- Opening top cover of a robotic mower, over its height screw. Open, it also gives access to the safety switch, which lies under the console's front edge. Swings up 55 degrees by hand and falls shut.
- Datum: hinge axis and middle plane; distances ahead and up.
- Two hinge arms: screws at 43 and 55 ahead, ±46 sideways, seats 1.5 below. Tapping screws 2.9 x 9.5, through feet 3 mm thick.
- Catch: magnet 6 x 3 mm, facing down, 410 ahead, 63 below.
- Stay cord: screw 155 ahead, 46 left, 6 below. The same size, through 3 mm of eye and washer.
- Rim that it closes on: 67 below at the nose (461 ahead), 62 below at 255 ahead, 40 below at 86 ahead; there it steps down to 54 below at 78 ahead, and rises to 30 below at 11 ahead, where it meets the console; up to 172 to each side.
- Under it, the height screw's knob: 290 ahead, its top rises to 28 below.
- A fixed console begins 27 ahead; its front edge bulges forward with a 499 mm radius.
- On top: a handle piece, 15 mm high and 148 mm wide, with two hooks at ±34, 10 mm long, made for a 3 mm floor, and a round badge of 64 mm, 3.8 mm thick. Neither may stand more than 5 mm above the top, so that branches slide over.
- Sun, rain. 30,000 a year.

Sun and size decide the material: ASA keeps its colour, and one moulding covers the whole top. The wall is 3 mm, curved in both directions, so most of the area needs no ribs.

The hinge is the exception, because all its load enters through four small screws. Their bosses are tied by 1.6 mm ribs, two across the hood and two running about 100 mm forward into the skin.

Handle and badge lie in a recess whose floor slopes 7.5 degrees, so they hardly stand above the skin and branches slide over. Two slots in the floor take the handle's hooks. At the nose a boss reaches down to the catch and holds the magnet.

The rear edge follows the console with a 1.6 mm gap. Four louvres at the nose and fine grooves 0.4 mm deep shape the surface.

CAD program (FreeCAD, mm):

```python
"""Hood. X points to the tail, Y to the right, Z up; the origin lies on the floor under the rear axle, and the brief's hinge axis at x = -45, z = 273."""

import math
import FreeCAD as App
import Part
from FreeCAD import Vector

WALL = 3  # of the hood's skin
DRAFT = 0.8
SEAM_GAP = 0.6
SMALL_BOSS_D = 6.4
SMALL_PILOT_D = 2.3
MAGNET_SEAT_D = 6.2  # for a glued magnet 6 x 3
TOP_ROWS = [
    (-520, 218, (84, 215), (88, 207), (90, 204), (92, 200), (93, 194)),
    (-497, 226, (88, 223), (94, 216), (98, 214), (102, 209), (104, 196)),
    (-484, 231, (90, 227), (97, 221), (108, 218), (117, 215), (123, 198)),
    (-462, 238, (89, 234), (97, 228), (120, 222), (138, 217), (146, 199)),
    (-425, 249, (89, 242), (97, 236), (128, 229), (154, 222), (163, 200)),
    (-362, 263, (91, 254), (98, 248), (133, 240), (162, 229), (172, 201)),
    (-288, 273, (96, 265), (101, 259), (133, 250), (158, 239), (169, 204)),
    (-232, 279, (101, 268), (105, 262), (132, 254), (153, 243), (163, 209)),
    (-190, 282, (110, 266), (114, 261), (133, 254), (148, 244), (157, 214)),
    (-153, 284, (130, 255), (133, 250), (140, 245), (146, 238), (153, 218)),
    (-126, 285, (147, 236), (149, 232), (153, 227), (157, 220), (162, 208)),
    (-98, 285, (143, 243), (149, 234), (152, 229), (155, 224), (159, 215)),
    (-56, 285, (123, 256), (131, 247), (134, 242), (137, 238), (140, 232)),
    (-17, 283, (99, 262), (106, 254), (109, 250), (112, 246), (115, 241)),
    (12, 281, (76, 266), (83, 258), (86, 254), (89, 250), (92, 244)),
    (36, 277, (50, 268), (60, 258), (63, 254), (66, 250), (69, 244)),
    (58, 266, (28, 262), (38, 252), (41, 248), (44, 244), (47, 238)),
    (80, 238, (16, 236), (22, 230), (25, 227), (28, 224), (31, 219)),
]
CROWN_SHAPE = ((0.3, 0.0), (0.72, 0.3))  # corners of the crown, as shares of its half width and of its drop
SKIRT_SEAM = [(-545, 227, 0), (-433, 109, 20), (-290, 152, 900), (-190, 188, 700), (-85, 237, 200), (10, 257, 200), (52, 255, 60), (135, 214, 0)]
HOOD_SEAM = [(-545, 205, 0), (-300, 211, 1000), (-215, 219, 1000), (-131, 233, 5), (-104, 186, 0)]
CONSOLE_SEAM_X, CONSOLE_SEAM_R, CONSOLE_GAP = -73, 500, 1.6
GRILLE_X, GRILLE_Z, GRILLE_R, GRILLE_LEAN, GRILLE_HALF = -506, 206, 540, 33, 86
GRILLE_RIBS, GRILLE_PITCH = 4, 5
HOOD_LINES = [-192, -162, -134, -108]  # fine grooves across the hood
HOOD_LINE_HALF, HOOD_LINE_DEPTH = 96, 0.4
CHEEK_SEAM, CHEEK_SEAM_W = [(-540, 98, 0), (-400, 99.5, 2000), (-290, 103, 1500), (-205, 110, 130), (-150, 137, 100), (-120, 160, 0)], 1  # groove between the hood's ridge and its cheeks
SCOOP_X, SCOOP_Z, SCOOP_SLOPE, SCOOP_HALF, SCOOP_SIDE, SCOOP_END = -452, 239, 7.5, 51, 20, -342
GRIP_X = -367
GRIP_HOOK_Y = 34
HINGE_Z = 273
HINGE_SCREWS_X = (-100, -88)
HINGE_SCREW_Y = 46
HINGE_FOOT_Z = 271.5
HOOD_BRACE_X = -200
STAY_ENDS = [(-432, -70, 208.5), (HOOD_BRACE_X, -HINGE_SCREW_Y, 267)]  # of the cord that stops the open hood: on the fixed part whose rim it closes on, and on the hood
CATCH = (-455, 0, 210)  # magnets that hold the hood shut
SIDE_VIEW = App.Placement(Vector(), App.Rotation(Vector(1, 0, 0), 90))  # profiles in (x, z); its normal points to -Y
FRONT_VIEW = App.Placement(Vector(), App.Rotation(Vector(1, 1, 1), 120))  # profiles in (y, z); its normal points to +X


def slope(degrees):
    return math.tan(math.radians(degrees))


def pairs(places):
    """Each place (x, y, ...) with its twin across the middle plane."""
    return [(x, side * y, *rest) for x, y, *rest in places for side in ((-1, 1) if y else (1,))]


def whole(half):
    """A plan outline from the corners of one side."""
    return [*half, *[(x, -y, r) for x, y, r in half[::-1] if y]]


def arch(half):
    """An outline in front view from the corners of one side."""
    return [*half, *[(-y, z, r) for y, z, r in half[::-1] if y]]


def oblong(x0, x1, y0, y1, radius=0):
    return [(x0, y0, radius), (x1, y0, radius), (x1, y1, radius), (x0, y1, radius)]


def outline(corners, grow=0.0, level=0.0):
    """A wire at a level through corners (x, y, radius), with every side moved outward by grow."""
    if sum(a[0] * b[1] - a[1] * b[0] for a, b in zip(corners, [*corners[1:], corners[0]])) < 0:
        corners = corners[::-1]
    points, stops = [Vector(c[0], c[1], level) for c in corners], []
    for k, point in enumerate(points):
        come = (point - points[k - 1]).normalize()
        go = (points[(k + 1) % len(points)] - point).normalize()
        turn = math.atan2(come.cross(go).z, come.dot(go))
        out = Vector(come.y + go.y, -come.x - go.x, 0).normalize()
        corner = point + out * (grow / math.cos(turn / 2))
        if corners[k][2] and abs(turn) > 1e-3:
            radius = max(corners[k][2] + (grow if turn > 0 else -grow), 0.4)
            reach = radius * abs(math.tan(turn / 2))
            sag = math.copysign(radius / math.cos(turn / 2) - radius, turn)
            stops.append((corner - come * reach, corner - out * sag, corner + go * reach))
        else:
            stops.append((corner,))
    edges = []
    for a, b in zip(stops, [*stops[1:], stops[0]]):
        if len(a) == 3:
            edges.append(Part.Arc(*a).toShape())
        edges.append(Part.LineSegment(a[-1], b[0]).toShape())
    return Part.Wire(edges)


def prism(corners, start, end, draft=0.0, grow=0.0, on=App.Placement()):
    """An outline drawn from start to end along the plane's normal; draft narrows it toward the end."""
    first = outline(corners, grow, start)
    if draft:
        last = outline(corners, grow - abs(end - start) * slope(draft), end)
        solid = Part.makeLoft([first, last], True, True)
    else:
        solid = Part.Face(first).extrude(Vector(0, 0, end - start))
    return solid.transformed(on.toMatrix())


def peg(place, d, start, end, draft=0.0):
    """A round pin, d across at start; draft narrows it toward the end."""
    foot, length = Vector(place[0], place[1], start), end - start
    if draft:
        return Part.makeCone(d / 2, d / 2 - length * slope(draft), length, foot)
    return Part.makeCylinder(d / 2, length, foot)


def holes(shape, places, d, mouth, floor, draft=0.0):
    return shape.cut([peg(place, d, mouth, floor, draft) for place in places])


def eased(points, rounds):
    """Cuts the corners of a line of points."""
    points = [Vector(*p) for p in points]
    for _ in range(rounds):
        cuts = [a + (b - a) * t for a, b in zip(points, points[1:]) for t in (0.25, 0.75)]
        points = [points[0], *cuts[1:-1], points[-1]]
    return points


def even(net, count):
    """Rows at even steps along a net whose corners are rounded off."""
    fine = list(zip(*(eased(line, 5) for line in zip(*net))))
    run = [0.0]
    for a, b in zip(fine, fine[1:]):
        run.append(run[-1] + sum((q - p).Length for p, q in zip(a, b)))
    rows = []
    for k in range(count):
        s = run[-1] * k / (count - 1)
        i = next((n for n, r in enumerate(run) if r > s), len(run) - 1)
        t = (s - run[i - 1]) / (run[i] - run[i - 1])
        rows.append([p + (q - p) * t for p, q in zip(fine[i - 1], fine[i])])
    return rows


def heading(a, b, c):
    total = Vector()
    for p, q in ((a, b), (b, c)):
        if p is not q:
            total = total + (q - p).normalize()
    return total


def sunk(net, wall, along):
    """The net moved outward by wall, or inward if wall is negative; its first and last rows stay flat across the direction along."""
    rows = []
    for i, row in enumerate(net):
        before, after, new = net[max(i - 1, 0)], net[min(i + 1, len(net) - 1)], []
        for j, p in enumerate(row):
            across = heading(row[max(j - 1, 0)], p, row[min(j + 1, len(row) - 1)])
            way = across.cross(heading(before[j], p, after[j])).normalize() * wall
            if i in (0, len(net) - 1):
                way = way - along * way.dot(along)
            new.append(p + way)
        rows.append(new)
    return rows


def curve(points):
    spans = len(points) - 3
    spline = Part.BSplineCurve()
    spline.buildFromPolesMultsKnots(points, [4] + [1] * (spans - 1) + [4], [float(k) for k in range(spans + 1)], False, 3)
    return spline.toShape()


def top_skin(wall=0.0):
    """The form that hood and console are cut from, or the room wall further in."""
    net = []
    for x, crown, ridge, *cheek in TOP_ROWS:
        side = [(x, y, z) for y, z in (*[(ridge[0] * u, crown + (ridge[1] - crown) * v) for u, v in CROWN_SHAPE], ridge, *cheek)]
        net.append([*side[::-1], *[(x, -y, z) for x, y, z in side]])
    sections = []
    for row in sunk(even(net, 56), -wall, Vector(1, 0, 0)):
        lines = [Part.LineSegment(row[a], row[b]).toShape() for a, b in ((3, 4), (9, 10), (13, 0))]
        sections.append(Part.Wire([curve(row[:4]), lines[0], curve(row[4:10]), lines[1], curve(row[10:]), lines[2]]))
    return Part.makeLoft(sections, True, False, False, 8)


def under(seam, lift=0.0):
    """All that lies under a seam, raised by lift."""
    return prism([*seam, (seam[-1][0], -40, 0), (seam[0][0], -40, 0)], -300, 300, grow=lift, on=SIDE_VIEW)


def nose_face(sink=0.0):
    """All that lies behind the leaning face of the grille."""
    x = GRILLE_X + sink / math.cos(math.radians(GRILLE_LEAN)) + GRILLE_R
    cone = peg((x, 0), 2 * (GRILLE_R + 20 * slope(GRILLE_LEAN)), GRILLE_Z - 20, GRILLE_Z + 44, GRILLE_LEAN)
    return cone.fuse(prism(oblong(-440, 140, -250, 250), 180, 300))


def scoop(grow=0.0):
    """The recess for badge and grip; its sides rise gently."""
    sections = []
    for x in (SCOOP_X - 14, SCOOP_END + 2 + grow):
        z = SCOOP_Z + (x - SCOOP_X) * slope(SCOOP_SLOPE)
        half = [(SCOOP_HALF, z, 0), (SCOOP_HALF + 44, z + 44 * slope(SCOOP_SIDE), 0), (SCOOP_HALF + 45, z + 50, 0)]
        sections.append(outline(arch(half), grow, x))
    pocket = Part.makeLoft(sections, True, True).transformed(FRONT_VIEW.toMatrix())
    return pocket.common(prism([(SCOOP_X - 12, SCOOP_Z + 8, 0), (SCOOP_X + 10, SCOOP_Z - 3, 0), (SCOOP_END - 1, SCOOP_Z, 0), (SCOOP_END + 1, SCOOP_Z + 60, 0)], -120, 120, grow=grow, on=SIDE_VIEW))


def console_zone(grow=0.0):
    return peg((CONSOLE_SEAM_X + CONSOLE_SEAM_R, 0), 2 * (CONSOLE_SEAM_R + grow), 200, 320)


hinge_screws = pairs([(x, HINGE_SCREW_Y) for x in HINGE_SCREWS_X])
hood = top_skin().common(nose_face()).cut(scoop())
for k in range(GRILLE_RIBS):  # grille
    z = GRILLE_Z + 0.4 + k * GRILLE_PITCH
    louvre = peg((GRILLE_X + GRILLE_R, 0), 2 * (GRILLE_R - (z - GRILLE_Z) * slope(GRILLE_LEAN) + 0.3), z - 1, z + 2.6, 8)
    hood = hood.fuse(louvre.common(prism(oblong(-520, -480, -GRILLE_HALF, GRILLE_HALF), z - 2, z + 4)))

pillars = [*[peg(place, SMALL_BOSS_D, HINGE_FOOT_Z, 290, -DRAFT) for place in hinge_screws], peg(CATCH, 10, CATCH[2], 250, -DRAFT), peg(STAY_ENDS[1], SMALL_BOSS_D, STAY_ENDS[1][2], 290, -DRAFT)]
braces = [oblong(HOOD_BRACE_X, HINGE_SCREWS_X[1], side * HINGE_SCREW_Y - 0.8, side * HINGE_SCREW_Y + 0.8) for side in (-1, 1)] + [oblong(x - 0.8, x + 0.8, -HINGE_SCREW_Y, HINGE_SCREW_Y) for x in HINGE_SCREWS_X]
pillars += [prism(brace, HINGE_Z + 0.6, 290, -0.6) for brace in braces]  # ribs that spread the hinges' load
hood = hood.cut(top_skin(WALL).common(nose_face(WALL)).cut([scoop(WALL), *pillars]))
hood = hood.cut(console_zone(CONSOLE_GAP / 2))
hood = hood.cut(under(SKIRT_SEAM, SEAM_GAP))
for front, rear in ((-540, -470), (-470, -90)):
    below = under(HOOD_SEAM, SEAM_GAP).common(prism(oblong(front, rear, -250, 250), 150, 300))
    hood = hood.cut(below.cut(peg(CATCH, 14, CATCH[2] - 1, 230)))

groove_floor = top_skin(HOOD_LINE_DEPTH)
lines = [peg((x + CONSOLE_SEAM_R, 0), 2 * CONSOLE_SEAM_R, 262, 295).cut(peg((x + CONSOLE_SEAM_R, 0), 2 * CONSOLE_SEAM_R - 3, 262, 295)) for x in HOOD_LINES]
lines = Part.makeCompound(lines).common(prism(oblong(-220, -80, -HOOD_LINE_HALF, HOOD_LINE_HALF), 260, 300))
hood = hood.cut(lines.cut(groove_floor))
seam = prism(whole(CHEEK_SEAM), 195, 290, grow=CHEEK_SEAM_W).cut(prism(whole(CHEEK_SEAM), 195, 290))
seam = seam.common(prism(oblong(-530, -128, -200, 200), 195, 290))
hood = hood.cut(seam.cut(groove_floor.common(nose_face(HOOD_LINE_DEPTH))))

hood = holes(hood, hinge_screws, SMALL_PILOT_D, HINGE_FOOT_Z, HINGE_FOOT_Z + 6.8)
hood = holes(hood, STAY_ENDS[1:], SMALL_PILOT_D, STAY_ENDS[1][2], STAY_ENDS[1][2] + 9.5)
hood = holes(hood, [CATCH], MAGNET_SEAT_D, CATCH[2], CATCH[2] + 3)
hood = holes(hood, [CATCH], 5, CATCH[2] + 2, 235, 0.6)
for side in (-1, 1):  # slots for the grip's hooks
    hood = hood.cut(prism(oblong(GRIP_X - 0.5, GRIP_X + 11.5, side * GRIP_HOOK_Y - 2, side * GRIP_HOOK_Y + 2), 235, 256))

result = hood.removeSplitter()
Part.show(result)
```
